The back wall of a robot's trunk, 2 mm sheet, ends at the top in two ears that hold the shoulder deck. When the robot pushes itself up on its arms, each ear may see 20 N fore and aft, half the robot's weight. Falls add shocks. The left ear needs stiffening.

Datum: the wall's rear face, y from the centreline, z up from the trunk's floor.
- Ear: inner edge from y = 33, z = 155 to y = 49, z = 177. Outer edge from y = 79, z = 156 to y = 70, z = 177. The deck's fold starts at z = 177.
- M2 threads at y = 53, z = 171 and y = 43, z = 157. Clear hole at y = 53, z = 157.
- A screw head sits at y = 70, z = 166.
- A hand reaches two switches between the ears.
- The space behind the wall is free. Two a year.

A flat ear is weak only in bending fore and aft, so what it lacks is depth. An angle folded from 2 mm 5052-H32 gives it. Its leg stands 11 mm out to the rear and has a second moment of 2 × 11³ / 12 = 222 mm⁴. The ear itself has about 31 at its widest.

The flat side lies on the wall from z = 153 to 177, across the ear's root and up to the start of the deck's fold. Its inner edge follows the slope of the ear, so it takes no room from the hand. The leg's outer face is at y = 64, about 4 mm clear of the screw head.

Two M2 screws use the threads in the ear, and a third hole matches the spare one. Both screws sit above the ear's root at z = 155, so the rib does not stiffen the root itself. There the flat sheet still takes the bending alone: 20 N at the deck, 26 mm higher, on 46 × 2² / 6 = 31 mm³ gives 17 MPa. The sheet yields at about 190 MPa, so a fall that puts some 220 N on the ear can still bend it there. The rib must therefore run on down to z = 133, with a fourth hole for the M2 screw at y = 48, z = 137 that holds a shelf inside the wall. With 2 mm more to pass, that screw grows from 4 to 6 mm, and the leg then bridges the root between two screws. The leg's two free corners are rounded to 4 mm, since people will grab the robot here.

CAD program (OpenSCAD, mm):

```openscad
// Ear rib left. Stiffens an ear of the back plate, whose inner edge it follows; its leg stands out backward. X points forward, and the wall's rear face is at x = -62.

$fn = 96;

SHEET = 2;
THICK = 3;
RADIUS = 2;  // inside a fold
CLEAR = 2.2;  // clearance holes, ISO 273
TORSO_BACK = -62;
DECK_Z = 184;
EAR_INNER = 49;
NOTCH_HALF = 33;
NOTCH_Z = 155;
EAR_HOLES = [[53, 157], [70, 151]];
// an angle on each ear of the back plate
RIB_INNER = 37;
RIB_OUTER = 64;
RIB_LOW = 153;
RIB_H = 11;
RIB_CORNER = 4;
RIB_SCREWS = [[53, 171], [43, 157]];
eps = 0.01;

FOLD = RADIUS + SHEET;  // what a fold takes of the outside size
DECK_UNDER = DECK_Z - THICK;

high = DECK_UNDER - FOLD;
fold = RIB_OUTER - FOLD;
slope_z = NOTCH_Z + (high - NOTCH_Z) * (RIB_INNER - NOTCH_HALF) / (EAR_INNER - NOTCH_HALF);

// Section of a fold and its leg. The fold starts at the origin, on its outer face; x: along the sheet; y: along the leg.
module flange(height, t = SHEET, r = RADIUS) {
    intersection() {
        translate([0, r + t])
            difference() {
                circle(r + t);
                circle(r);
            }
        square(r + t);
    }
    if (height > r + t)
        translate([r, r + t])
            square([t, height - r - t]);
    // overlap with the sheet
    translate([-eps, 0])
        square([2 * eps, t]);
}

// Side view of the leg, with its free corners rounded.
module leg_outline(height, length, corner) {
    hull() {
        translate([-1, 0])
            square([1, length]);
        for (z = [corner, length - corner])
            translate([height - corner, z])
                circle(corner);
    }
}

module plate() {
    translate([TORSO_BACK - SHEET, 0, 0])
        rotate([90, 0, 90])
            linear_extrude(SHEET)
                difference() {
                    polygon([
                        [RIB_INNER, RIB_LOW],
                        [fold, RIB_LOW],
                        [fold, high],
                        [EAR_INNER, high],
                        [RIB_INNER, slope_z]
                    ]);
                    for (p = concat(RIB_SCREWS, [EAR_HOLES[0]]))
                        translate(p)
                            circle(CLEAR / 2);
                }
}

module leg() {
    length = high - RIB_LOW;
    translate([TORSO_BACK, fold, RIB_LOW])
        rotate([0, 0, 90])
            intersection() {
                translate([0, 0, -1])
                    linear_extrude(length + 2)
                        flange(RIB_H);
                translate([-1, 0, 0])
                    rotate([90, 0, 90])
                        linear_extrude(FOLD + 2)
                            leg_outline(RIB_H, length, RIB_CORNER);
            }
}

union() {
    plate();
    leg();
}
```
